Design the frame of a 140 mm case fan: it mounts the fan, guides the air and carries motor and bearing. Heights are from the intake face, on the fan's axis.

- Case: 140 x 140 x 25 mm; 5 mm self-cutting screws on a 124.5 mm square, either face.
- Impeller: 132 mm across; blades reach 18.9, the 40.6 mm hub 19.5. It turns clockwise, seen from the outlet.
- Stator core: 11 mm bore, 9 to 15, keyway 1.2 wide at 20°.
- Bronze sleeve: 8.03 mm, 8.35 to 17.35. Retaining ring behind it: 5.5 x 0.8, spreading to 6.1.
- Front seal: 8.7 mm spigot, 10.4 mm flange from 5.75 to 6.55.
- Shaft: 3 mm, through sleeve and ring to the wear disc at 20.0.
- Wear disc: 7.5 mm, 20.0 to 20.8; magnet holder behind it, 9.2 mm, to 24.3.
- Board: 36.6 mm, 20.2 to 21.2; pins to 22.
- Label: 37.5 x 0.2, flush.
- Four 1.25 mm wires leave at a corner.

Torque 5 mNm; air to 50 °C; frame under 100 g; 200,000 a year.

The mass limit and the volume point to injection moulding in PBT-GF30. Two 4.5 mm flanges carry the screws, and a shroud, under 2 mm thick except at a flat on each side, joins them. The room between them widens outward by 1° so that four slides can leave. Corner pockets 1.8 mm deep thin the flanges but leave a full-height boss round each 4.3 mm hole.

The throat is 67.8 mm in radius at its narrowest, 1.8 mm outside the blades, and opens by 0.6° toward the intake. Throat, tube and sleeve seat are all drawn toward that side, so one core forms them on one axis.

Four struts start at height 20.5, 1.6 mm behind the blades. One is widened into a channel of 5.5 mm, which takes the four wires side by side under two tabs.

The tube steps out at height 15 to stop the core, and a key 1.0 mm wide sets its angle. The sleeve's 8.0 mm seat lies behind an 8.5 mm mouth, so the sleeve passes the seal's weld face without touching it.

CAD program (FreeCAD, mm):

```python
"""Frame."""

import FreeCAD as App
import Part
from FreeCAD import Vector
from math import cos, radians, sin, sqrt, tan


def spun(x, y, angle):
    """The point (x, y) turned about the origin."""
    c, s = cos(radians(angle)), sin(radians(angle))
    return x * c - y * s, x * s + y * c


DRAFT, LEAST_DRAFT, SHUT_DRAFT = 1, 0.6, 4
GLUE, SLIP = 0.05, 0.1  # gaps a side
SIDE, HEIGHT, CORNER_R, FLANGE = 140, 25, 4.5, 4.5
HOLE_PITCH, HOLE_D = 124.5, 4.3
BORE_R, MOUTH_R, INTAKE_FLARE, RIM = 67.8, 70.5, 3, 1.8
SHROUD_R, FLAT_W, FLAT_STEP = 69.7, 38, 0.2
POCKET_R, POCKET_RIM, POCKET_DEPTH, POCKET_TIP_R, BOSS_R, BOSS_BLEND = 72.8, 3, 1.8, 1.5, 5.7, 2.2
SLOT_X, SLOT_Y, SLOT_L, SLOT_W, SLIT_X, SLIT_W = 40.2, -65.5, 12.4, 3.8, 41.2, 1.8
ARROW_X, ARROW_Z, ARROW_DEPTH = 9.5, 13, 0.3
UNDER = HEIGHT - FLANGE
SEAT_R, SEAT_RIM, SEAT_FLOOR = 20.5, 1.6, 23
STRUT_W, STRUT_TOP, STRUT_BEVEL, STRUT_END, WIRE_STRUT_ANGLE = 5, 2.8, 3.2, 68, -45
RAIL_Y, RAIL_W, RAIL_START, RAIL_END = -11.1, 1.3, 25.3, 72
FLOOR_Z, FLOOR_START, CHANNEL_END = 22, 26, 77.6
TAB_L, TAB_W, TAB_T, TAB_R = 5, 3.7, 1.2, 0.8
NOTCH_AT, NOTCH_SIZE = (2.9, -19.4), (9.2, 5)
CHANNEL_Y = (STRUT_TOP - SEAT_R, RAIL_Y - RAIL_W)
TABS = [(33, CHANNEL_Y[1] - TAB_W / 2), (59.5, CHANNEL_Y[0] + TAB_W / 2)]
FLANGE_GATE, SEAT_GATE, GATE_MARK_D, GATE_D = (66.4, 31), (4.4, 21.1), 3.4, 1.4
GATES = [spun(*at, a) for at, step in ((FLANGE_GATE, 90), (SEAT_GATE, 180)) for a in range(0, 360, step)]
LABEL_D = 37.5
LABEL_T = 0.2
BIAS_H = 4
HOLDER_D = 9
DISC_D = 7.5
DISC_T = 0.8
NECK_D = 3.8
HEAD_L = 1.5
LOCK_T = 0.8
LOCK_ROOM_D = 6.4
LOCK_FLOAT = 0.15
END_PLAY = 0.35
SLEEVE_D = 8
SLEEVE_L = 9
SEAL_H = 2.4
SEAL_T = 0.8
WELD_BORE, WELD_BORE_L = 8.5, 1.3
TUBE_D, TUBE_FOOT_D, KEY_W, KEY_H, KEY_ANGLE = 11, 12.6, 1.2, 0.5, 20
LABEL_Z = HEIGHT - LABEL_T
HOLDER_Z = LABEL_Z - BIAS_H
DISC_Z = HOLDER_Z - DISC_T
LEDGE_Z = DISC_Z - SLIP
LOCK_Z = DISC_Z - HEAD_L - END_PLAY - LOCK_T
SLEEVE_Z = LOCK_Z - SLEEVE_L
SEAL_Z = SLEEVE_Z - 2 * SLIP - SEAL_H
TUBE_Z = SEAL_Z + SEAL_T
SHEETS = 12
SHEET_T = 0.5
STACK_Z = 9
STACK = SHEETS * SHEET_T
STACK_TOP = STACK_Z + STACK
ORIGIN, MIDDLE, UP = Vector(0, 0, 0), Vector(0, 0, HEIGHT / 2), Vector(0, 0, 1)


def draft(height):
    return height * tan(radians(LEAST_DRAFT))


def along(shape):
    """The shape turned so that its x axis runs along the wire strut."""
    return shape.rotated(ORIGIN, UP, WIRE_STRUT_ANGLE)


def prism(points, direction):
    """The polygon through the points, extruded."""
    return Part.Face(Part.makePolygon(points + points[:1])).extrude(direction)


def turned(*corners):
    """A body of revolution about z, from the (r, z) corners of its half section."""
    points = [Vector(r, 0, z) for r, z in corners]
    return Part.Face(Part.makePolygon(points + points[:1])).revolve(ORIGIN, UP, 360)


def line(start, end):
    return Part.LineSegment(start, end).toShape()


def arc(centre, start, end):
    """The shorter arc about centre from start to end."""
    a, b = start - centre, end - centre
    middle = centre + (a + b).normalize() * a.Length
    return Part.Arc(start, middle, end).toShape()


def rectangle(x, y, z, length, width, radius=0):
    """Outline of a rectangle centred on (x, y, z), with rounded corners if it has a radius."""
    a, b = length / 2, width / 2
    signs = ((1, 1), (-1, 1), (-1, -1), (1, -1))
    if not radius:
        points = [Vector(x + i * a, y + j * b, z) for i, j in signs]
        return Part.makePolygon(points + points[:1])
    edges = []
    last = Vector(x + a, y - b + radius, z)
    for k, (i, j) in enumerate(signs):
        centre = Vector(x + i * (a - radius), y + j * (b - radius), z)
        start = centre + Vector(*spun(radius, 0, 90 * k), 0)
        end = centre + Vector(*spun(0, radius, 90 * k), 0)
        edges += [line(last, start), arc(centre, start, end)]
        last = end
    return Part.Wire(edges)


def tapered(x, y, z, length, width, height, taper, radius=0):
    """A block on the rectangle at height z, which narrows by the taper angle towards its other end."""
    inset = abs(height) * tan(radians(taper))
    return Part.makeLoft(
        [
            rectangle(x, y, z, length, width, radius),
            rectangle(x, y, z + height, length - 2 * inset, width - 2 * inset, radius - inset if radius else 0),
        ],
        True,
    )


def waist(reach):
    """The open room between the flanges, which widens outward for the mould's slides."""
    rise = (reach - SHROUD_R) * tan(radians(DRAFT))
    return turned((SHROUD_R, FLANGE), (reach, FLANGE - rise), (reach, UNDER + rise), (SHROUD_R, UNDER))


def pocket_plan(inset, z):
    """Plan of one corner pocket at height z, drawn in by inset all round."""
    reach = SIDE / 2 - POCKET_RIM - inset
    pocket_r, boss_r = POCKET_R + inset, BOSS_R + inset
    blend, tip = BOSS_BLEND - inset, POCKET_TIP_R - inset
    boss = HOLE_PITCH / 2
    # Centres of the tip's rounding and of the blend between boss and rim
    tip_x = reach - tip
    tip_y = sqrt((pocket_r + tip) ** 2 - tip_x**2)
    blend_x = reach - blend
    blend_y = boss - sqrt((boss_r + blend) ** 2 - (blend_x - boss) ** 2)
    tip_share, boss_share = pocket_r / (pocket_r + tip), boss_r / (boss_r + blend)
    half = [
        (tip_x * tip_share, tip_y * tip_share),
        (tip_x, tip_y),
        (reach, tip_y),
        (reach, blend_y),
        (blend_x, blend_y),
        (boss + (blend_x - boss) * boss_share, boss + (blend_y - boss) * boss_share),
    ]
    p = [Vector(x, y, z) for x, y in half]
    q = [Vector(y, x, z) for x, y in half]
    return Part.Wire([
        arc(p[1], p[0], p[2]),
        line(p[2], p[3]),
        arc(p[4], p[3], p[5]),  # each boss blends into both rims
        arc(Vector(boss, boss, z), p[5], q[5]),
        arc(q[4], q[5], q[3]),
        line(q[3], q[2]),
        arc(q[1], q[2], q[0]),
        arc(Vector(0, 0, z), q[0], p[0]),
    ])


def spider(z, lean, width, blend):
    """Plan of the seat and its four tangential struts at one height; the wire strut has no bevel."""
    radius = SEAT_R - lean
    edges = []
    for k in range(4):
        angle = WIRE_STRUT_ANGLE + 90 * k
        inner = (width if k else STRUT_TOP) - 2 * lean - radius
        # Centre of the blend between strut and seat
        y = inner + blend
        x = sqrt((radius + blend) ** 2 - y**2)
        share = radius / (radius + blend)
        corners = [(0, -radius), (STRUT_END, -radius), (STRUT_END, inner), (x, inner), (x * share, y * share), (radius, 0)]
        p = [Vector(*spun(*corner, angle), z) for corner in corners]
        edges += [
            line(p[0], p[1]),
            line(p[1], p[2]),
            line(p[2], p[3]),
            arc(Vector(*spun(x, y, angle), z), p[3], p[4]),
            arc(Vector(0, 0, z), p[4], p[5]),
        ]
    return Part.Wire(edges)


def wire_ways():
    """The notch in the seat's rim and the windows under the two wire tabs."""
    notch = tapered(*NOTCH_AT, UNDER, *NOTCH_SIZE, SEAT_FLOOR - UNDER, SHUT_DRAFT)
    windows = [along(tapered(x, y, UNDER, TAB_L + 2, TAB_W + 0.9, FLANGE - TAB_T, SHUT_DRAFT)) for x, y in TABS]
    return notch.multiFuse(windows)


# Pockets, cable slot and screw holes of one flange
corners = [
    Part.makeCylinder(HOLE_D / 2, 2 * (FLANGE + 0.5), Vector(x, y, HEIGHT - FLANGE - 0.5))
    for x in (-HOLE_PITCH / 2, HOLE_PITCH / 2)
    for y in (-HOLE_PITCH / 2, HOLE_PITCH / 2)
]
pocket = Part.makeLoft(
    [pocket_plan(0, HEIGHT), pocket_plan(POCKET_DEPTH * tan(radians(5)), HEIGHT - POCKET_DEPTH)], True
)
for k in range(4):
    corners.append(pocket.rotated(ORIGIN, UP, 90 * k))
slot = tapered(SLOT_X, SLOT_Y, HEIGHT, SLOT_L, SLOT_W, -FLANGE - 0.5, DRAFT, 1.5)
slit = tapered(SLIT_X, -SIDE / 2, HEIGHT, SLIT_W, 8, -FLANGE - 0.5, DRAFT)
corners.append(slot.fuse(slit))

# The shroud keeps a flat on each side, a step below the flanges
between = waist(SIDE)
flat_x, flat_y = SIDE / 2 - FLAT_STEP, (FLAT_W + 10) / 2
flat_end = flat_y - 6 / tan(radians(50))
flat = prism(
    [Vector(flat_x - 6, -flat_y, 0), Vector(flat_x, -flat_end, 0), Vector(flat_x, flat_end, 0), Vector(flat_x - 6, flat_y, 0)],
    Vector(0, 0, HEIGHT),
)
for k in range(4):
    between = between.cut(flat.rotated(ORIGIN, UP, 90 * k))

# The flared mouths stop short of the four sides
throat_w = SIDE - 2 * RIM - 0.3
throat = tapered(0, 0, HEIGHT / 2, throat_w, throat_w, HEIGHT / 2, -LEAST_DRAFT)
throat = throat.fuse(throat.mirror(MIDDLE, UP)).common(
    turned((0, 0), (MOUTH_R, 0), (BORE_R + draft(UNDER - INTAKE_FLARE), INTAKE_FLARE), (BORE_R, UNDER),
           (MOUTH_R, HEIGHT), (0, HEIGHT))
)

flange = tapered(0, 0, UNDER, SIDE, SIDE, FLANGE, DRAFT, CORNER_R)
top_edges = [e for e in flange.Edges if all(abs(v.Z - HEIGHT) < 1e-4 for v in e.Vertexes)]
flange = flange.makeFillet(0.5, top_edges)
frame = Part.Face(rectangle(0, 0, HEIGHT / 2, SIDE, SIDE, CORNER_R)).extrude(Vector(0, 0, UNDER - HEIGHT / 2))
frame = frame.fuse(flange).cut(corners)
frame = frame.fuse(frame.mirror(MIDDLE, UP))  # the intake face is like the other
frame = frame.cut(between).cut(throat)

# Seat and struts, bevelled on their inner side
struts = Part.makeLoft(
    [spider(UNDER, 0, STRUT_W, 1.4), spider(HEIGHT - STRUT_BEVEL, 0.03, STRUT_W, 1.4), spider(HEIGHT, 0.1, STRUT_TOP, 1.8)],
    True,
    True,
)
frame = frame.fuse(struts)

# Wire channel: rail, floor, way through the flange and two tabs
rail = along(
    tapered((RAIL_START + RAIL_END) / 2, RAIL_Y - RAIL_W / 2, UNDER, RAIL_END - RAIL_START, RAIL_W, FLANGE, DRAFT)
)
floor = along(
    Part.makeBox(STRUT_END - FLOOR_START, 7, FLOOR_Z - UNDER, Vector(FLOOR_START, RAIL_Y - RAIL_W / 2 - 7, UNDER))
)
channel_l, channel_w = CHANNEL_END - FLOOR_START, CHANNEL_Y[1] - CHANNEL_Y[0] + 0.2
channel = along(
    tapered((FLOOR_START + CHANNEL_END) / 2, sum(CHANNEL_Y) / 2, FLOOR_Z, channel_l, channel_w, FLANGE, -DRAFT)
)
frame = frame.fuse(rail).fuse(floor).cut(channel)
tab_x, root_x = TAB_L / 2, TAB_L / 2 + 2 * TAB_R
tip_y, root_y = -TAB_W / 2 - 0.2, TAB_W / 2 + 0.15
for (x, y), side in zip(TABS, (1, -1)):
    plan = [
        (-tab_x, tip_y),
        (tab_x, tip_y),
        (tab_x, root_y),
        (root_x, root_y),  # its root, inside the wall
        (root_x, root_y + 0.5),
        (-root_x, root_y + 0.5),
        (-root_x, root_y),
        (-tab_x, root_y),
    ]
    tab = prism([Vector(px, side * py, HEIGHT - TAB_T) for px, py in plan], Vector(0, 0, TAB_T))
    tab = tab.makeFillet(
        TAB_R,
        [e for e in tab.Edges if e.BoundBox.ZLength > TAB_T / 2 and abs(e.CenterOfMass.x) < TAB_L / 2 + 0.1],
    )
    frame = frame.fuse(along(tab.translated(Vector(x, y, 0))))
frame = frame.cut(wire_ways())

# Hollow of the seat, and the bearing tube: tapered up to the stator's seat, with a pointed key
frame = frame.cut(Part.makeCylinder(SEAT_R - SEAT_RIM, SEAT_FLOOR - UNDER, Vector(0, 0, UNDER)))
tube, foot, key = TUBE_D / 2 - GLUE, TUBE_FOOT_D / 2, KEY_W / 2 - SLIP
frame = frame.fuse(
    turned((0, TUBE_Z), (tube - 0.15, TUBE_Z), (tube, STACK_Z), (tube, STACK_TOP), (foot - 0.1, STACK_TOP),
           (foot, SEAT_FLOOR - 0.6), (foot + 0.6, SEAT_FLOOR), (0, SEAT_FLOOR))
)
key_plan = [(0.2, 0), (key, 1), (key, STACK), (-key, STACK), (-key, 1), (-0.2, 0)]
frame = frame.fuse(
    prism([Vector(tube - KEY_H, y, STACK_Z + z) for y, z in key_plan], Vector(2 * KEY_H, 0, 0))
    .rotated(ORIGIN, UP, KEY_ANGLE)
)

# From the front: the seal's weld bore, which the oiled sleeve passes untouched, the sleeve's seat and the lock ring's room.
# From the rear: the label's recess and the seats of holder and wear disc
mouth, bore, room, neck, roof = WELD_BORE / 2, SLEEVE_D / 2, LOCK_ROOM_D / 2, NECK_D / 2, LOCK_Z + LOCK_T + LOCK_FLOAT
step, disc, rear, recess = TUBE_Z + WELD_BORE_L, DISC_D / 2 + 2 * SLIP, HOLDER_D / 2, LABEL_D / 2 + 0.3
frame = frame.cut(
    turned((0, TUBE_Z), (mouth, TUBE_Z), (mouth, step - 0.2), (bore, step + 0.1), (bore, LOCK_Z), (room, LOCK_Z), (room, roof), (neck, roof),
           (neck, LEDGE_Z), (disc, LEDGE_Z), (disc, HOLDER_Z), (rear, HOLDER_Z), (rear, LABEL_Z), (recess, LABEL_Z), (recess, HEIGHT),
           (0, HEIGHT))
)

# Sunk gate marks, each with its pip
frame = frame.cut([Part.makeCylinder(GATE_MARK_D / 2, 1, Vector(x, y, HEIGHT - 0.5)) for x, y in GATES])
frame = frame.multiFuse([Part.makeCylinder(GATE_D / 2, 0.5, Vector(x, y, HEIGHT - 0.5)) for x, y in GATES])

# Arrows for the ways of flow and turning
arrow_plan = [(3.5, 0), (0.3, 2.7), (0.3, 1.2), (-3.5, 1.2), (-3.5, -1.2), (0.3, -1.2), (0.3, -2.7)]
for x, angle in ((-ARROW_X, 90), (ARROW_X, 180)):
    points = [spun(*point, angle) for point in arrow_plan]
    arrow = prism(
        [Vector(x + px, FLAT_STEP - SIDE / 2, ARROW_Z + pz) for px, pz in points],
        Vector(0, ARROW_DEPTH, 0),
    )
    frame = frame.cut(arrow)

result = frame.removeSplitter()
Part.show(result)
```
